In a toy's dart launcher, a small slider passes a spring's push to the dart over a 12 mm stroke. The datum is the ABS rib on which it lands, on the barrel's axis: the dart's round tail, 4.2 mm across, comes through a 4.7 mm hole there and ends 19 mm above it when cocked, while the spring, 8 mm outside and of 0.55 mm wire, stands against a seat 23.4 mm above and is then 10 mm long with 4.5 N. Guides 9.2 mm apart lead the slider, it can be pushed 1.2 mm past the cocked position, it runs dry for the toy's life, and 100,000 are made a year.

It slides dry on ABS and lands hard on every shot, so I choose moulded acetal, which is slippery and tough.

The shape is a cup with a flange. The cup takes the last 7 mm of the dart's tail in a 4.5 mm bore with a flared mouth, so the push stays central. Outside it is 6.6 mm across and stands inside the spring, whose inner diameter is 6.9 mm. The cup therefore overlaps the spring's length and the launcher stays short.

The flange is 8.8 mm across, which leaves 0.2 mm to each guide, and 1.4 mm thick. It carries the spring on one side and lands on the rib with the other. The whole piece is 8.2 mm high, so even 1.2 mm past the cocked position its end is 2 mm short of the spring's seat. A flat 0.4 mm deep on the flange's edge keeps the gate's scar off the guides.

The part in build123d (millimetres):

```python
"""Plunger."""

import math
from build123d import *

CUT = Mode.SUBTRACT
RIB = 1.3
DRAFT = 1
BUTTON_Z = 112.5
CATCH_T = 2
DART_TIP, DART_LENGTH = 62, 72  # the cocked dart's tip, as a height above the toy's floor like the other Z values here, and its length; too long for the small-parts cylinder of ISO 8124-1
DART_D = 4.2
STROKE = 12
PLUNGER_D, PLUNGER_FLANGE, CUP_D = 8.8, 1.4, 6.6
STOP_Z = BUTTON_Z + CATCH_T / 2 + 0.2 + RIB  # the rib that the plunger lands on


def level(axis, height):
    return {"x": Plane.YZ.offset(height), "y": Plane.XZ.offset(-height), "z": Plane.XY.offset(height)}[axis]


def rect(u0, u1, v0, v1, radius=0):
    return [(u, v, radius) for u, v in ((u0, v0), (u1, v0), (u1, v1), (u0, v1))]


def outline(corners, inset=0):
    """A closed wire through corners (u, v) or (u, v, radius), moved inward by inset."""
    points = [Vector(*c[:2]) for c in corners]
    hand = math.copysign(1, sum(a.cross(b).Z for a, b in zip(points, points[1:] + points[:1])))
    ends = []
    for k, corner in enumerate(corners):
        come, go = (points[k] - points[k - 1]).normalized(), (points[(k + 1) % len(points)] - points[k]).normalized()
        turn = math.atan2(come.cross(go).Z, come.dot(go))
        at = points[k] + Vector(-come.Y - go.Y, come.X + go.X) * (hand * inset / (1 + math.cos(turn)))
        if len(corner) > 2 and corner[2]:
            radius = max(corner[2] - inset * math.copysign(1, turn * hand), 0.2)
            reach = radius * math.tan(abs(turn) / 2)
            ends.append((at - come * reach, at + (go - come).normalized() * (radius / math.cos(turn / 2) - radius), at + go * reach))
        else:
            ends.append((at,))
    edges = []
    for here, after in zip(ends, ends[1:] + ends[:1]):
        if len(here) > 1:
            edges.append(Edge.make_three_point_arc(*here))
        edges.append(Edge.make_line(here[-1], after[0]))
    return Wire(edges)


def tiers(axis, corners, *steps):
    """An outline drawn along the axis through steps (height, inset): drafted walls and bevels."""
    return Solid.make_loft([level(axis, height) * outline(corners, inset) for height, inset in steps], ruled=True)


def slab(axis, corners, start, end, draft=DRAFT, inset=0):
    """An outline extruded from start to end, narrowing by the draft (widening if that is negative)."""
    if not draft:
        return Solid.extrude(Face(level(axis, start) * outline(corners, inset)), level(axis, end).origin - level(axis, start).origin)
    return tiers(axis, corners, (start, inset), (end, inset + abs(end - start) * math.tan(math.radians(draft))))


def turned(axis, centre, profile):
    """A profile of corners (radius, height[, corner radius]) revolved about the axis through centre."""
    way = Vector(*(float(axis == a) for a in "xyz"))
    origin = level(axis, 0).from_local_coords(centre)
    out = level(axis, 0).x_dir * 0.6 + level(axis, 0).y_dir * 0.8
    return Solid.revolve(Face(Plane(origin, x_dir=out, z_dir=out.cross(way)) * outline(profile)), 360, Axis(origin, way))


def beside(axis, seam, side):
    """All that lies on one side of a seam."""
    return slab(axis, rect(-300, 300, -300, 300), seam, seam + 300 * side, 0)


floor, bore = DART_TIP + DART_LENGTH - STOP_Z - STROKE, DART_D / 2 + 0.15
with BuildPart() as plunger:
    add(turned("z", (0, 0), [(bore + 0.45, 0), (PLUNGER_D / 2, 0), (PLUNGER_D / 2, PLUNGER_FLANGE), (CUP_D / 2 + 0.06, PLUNGER_FLANGE), (CUP_D / 2, floor + 1.2, 0.6), (0, floor + 1.2),
                             (0, floor), (bore, floor), (bore + 0.06, 0.4)]))
    add(beside("x", PLUNGER_D / 2 - 0.4, 1), mode=CUT)  # a flat keeps the gate's scar off the guides

result = plunger.part
```
